- Stands in each corner of a drone's battery box and joins floor, side board and end board.
- Datum: the floor's top, z = 0.
- Side board: 1.5 mm thick, 79 mm high, inner face 56 mm from the box's centre line; M3 × 8 screws at z = 22 and 65.
- Front board: 1.5 mm thick, 79 mm high; M3 × 8 screws at z = 13 and 54. All screws lie 4 mm from the corner's two inner faces.
- Floor: 3 mm thick, one M3 × 8 screw from below on the same 4 mm lines; rear: M3 × 12 through 5.5 mm more.
- The battery tray slides past, 47.6 mm from the centre line.
- At the rear, a lid closes against the pillar and a 2 mm latch cam turns behind it.
- Outdoors; light loads, with shocks at landing.
- 8,000 a year.

Between side board and tray there are 8.4 mm. An 8 mm square bar fits with 0.4 mm to spare and gives a flat face to each board. I saw it from 6061-T6 bar to 79 mm, the boards' height; nothing else has to be shaped.

The boards' screws get 6.5 mm of thread in the bar and those from below at least 3.5, enough without inserts or nuts that a hand couldn't reach behind the battery. The four cross holes are tapped right through, so the same pillar serves left and right, front and rear. At the rear the end-board holes stay empty, which costs less than a second kind of part.

The foot is tapped 7.5 mm deep and drilled to 9.5. The drill's point ends just over 10 mm up, clear of the lowest cross hole, whose edge is at 11.5. The holes for the two boards are at different heights, so they never meet.

The part in CadQuery (millimetres):

```python
"""Box pillar."""

import cadquery as cq

M3 = 3
M3_TAP_DRILL = 2.5
BOX_H = 79
PILLAR_W, PILLAR_FRONT_ZS, PILLAR_SIDE_ZS, PILLAR_TAP_L, PILLAR_DRILL_L = 8, (13, 54), (22, 65), 7.5, 9.5


def holes(d, centres, plane):
    return cq.Workplane(plane).pushPoints(centres).circle(d / 2).extrude(PILLAR_W, both=True)


tip = M3_TAP_DRILL / 2
tapped = [(0, 0), (M3 / 2, 0), (M3 / 2, PILLAR_TAP_L), (tip, PILLAR_TAP_L), (tip, PILLAR_DRILL_L), (0, PILLAR_DRILL_L + 0.6 * tip)]
pillar = (
    cq.Workplane("XY")
    .box(PILLAR_W, PILLAR_W, BOX_H, centered=(True, True, False))
    .cut(holes(M3, [(0, z) for z in PILLAR_FRONT_ZS], "XZ"))
    .cut(holes(M3, [(0, z) for z in PILLAR_SIDE_ZS], "YZ"))
    .cut(cq.Workplane("XZ").polyline(tapped).close().revolve(360, (0, 0, 0), (0, 1, 0)))
)

result = pillar
```
